A loud horn tilts between the two arms of a yoke. On each side, a carrier on the horn's cradle holds the tilt bearing and the pin that limits the tilt. 60 a year, outdoors.

Measure outward from the cradle arm's outer face, and round the tilt axis.

- The cradle arm is 5 mm thick, with a 29 mm hole on the axis. M5 screws come through it on a 72 mm circle, at 45 degrees to the upright.
- Two 4 mm dowels, on the same circle between the screws and level with the axis when the horn is level, come through one arm from a gear box that must stay in line with the bearing.
- The yoke's inner face is 13 mm away, and the horn turns past it.
- The bearing is 15 x 32 x 9 and must not move outward.
- The stop pin is 6 mm in diameter and 26 mm from the axis, straight below it when the horn is level. It reaches 3 mm into a slot in the yoke, and takes up to 1,080 N.

The bearing seat decides the process. I turn the carrier from 6061-T6, so that the seat and the face against the cradle are square to each other, and anodise it.

It is a disc of 84 mm diameter and 11 mm thickness, which leaves 2 mm to the yoke. The seat is 31.98 mm in diameter and 9 mm deep, open toward the cradle. A 2 mm lip with a 26 mm hole keeps the bearing from moving outward, and the cradle's smaller hole keeps it in from behind.

Four M5 threads on the 72 mm circle take the screws from inside. Two 3.98 mm holes grip the gear box's dowels, so bearing and gears share one reference. Both carriers get these holes, so one part fits either side.

The stop pin's hole is 6.03 mm, for gluing, and goes through the full 11 mm. The 1,080 N acts 3.5 mm beyond the hole, so the pressure peaks at its mouth, at 1,080 / (6 x 11) + 6 x 1,080 x 9 / (6 x 11²) = 97 MPa, which 6061-T6 carries.

The model, in build123d:

```python
"""Bearing carrier. A 6002 for the tilt axis, bolted outside the cradle's arm; it carries the stop dowel, and the dowels of the worm gear box.

z = 0 is the face against the cradle, z points outward, and y points down when the horn is level.
"""

import math
from build123d import *

TILT_STOP_R = 26
WORM_BOX_PCD = 72
BEARINGS = {"6000": (10, 15.1, 26, 8), "6802": (15, 17.9, 24, 5), "6002": (15, 20.4, 32, 9), "6004": (20, 27, 42, 12), "6205": (25, 33.6, 52, 15), "6908": (40, 47, 62, 12)}
SEAT_GRIP = 0.01
UNDER = (Align.CENTER, Align.CENTER, Align.MAX)
FLIP = Rot(180, 0, 0)


def polar(r, angle):
    return (r * math.cos(math.radians(angle)), r * math.sin(math.radians(angle)))


def circle_of(pcd, count, z=0, start=45):
    return [Pos(*polar(pcd / 2, start + k * 360 / count), z) for k in range(count)]


def within(frame, spots):
    return [frame * spot for spot in spots]


def drill(spots, d, depth):
    with Locations(*spots):
        Cylinder(d / 2, depth, align=UNDER, mode=Mode.SUBTRACT)


def half(*points):
    """The half section of a round piece through points (r, z); a third number chamfers that corner."""
    corners = []
    for k, (r, z, *chamfer_by) in enumerate(points):
        here = Vector(r, 0, z)
        ends = (points[k - 1], points[(k + 1) % len(points)]) if chamfer_by else ()
        corners += [here + (Vector(p[0], 0, p[1]) - here).normalized() * chamfer_by[0] for p in ends] or [here]
    return Face(Wire.make_polygon(corners))


def turned(*points):
    revolve(half(*points), Axis.Z)


BOX_DOWELS = circle_of(WORM_BOX_PCD, 2, 0, 0)
TILT_STOP = Pos(0, TILT_STOP_R)

with BuildPart() as carrier:
    seat = BEARINGS["6002"][2] / 2 - SEAT_GRIP
    turned((seat, 0, 0.5), (42, 0, 0.5), (42, 11, 1), (13, 11), (13, 9), (seat, 9))
    drill(circle_of(WORM_BOX_PCD, 4, 11), 5, 11)
    drill(within(FLIP, BOX_DOWELS), 3.98, 11)
    drill([TILT_STOP * FLIP], 6.03, 11)

result = carrier.part
```
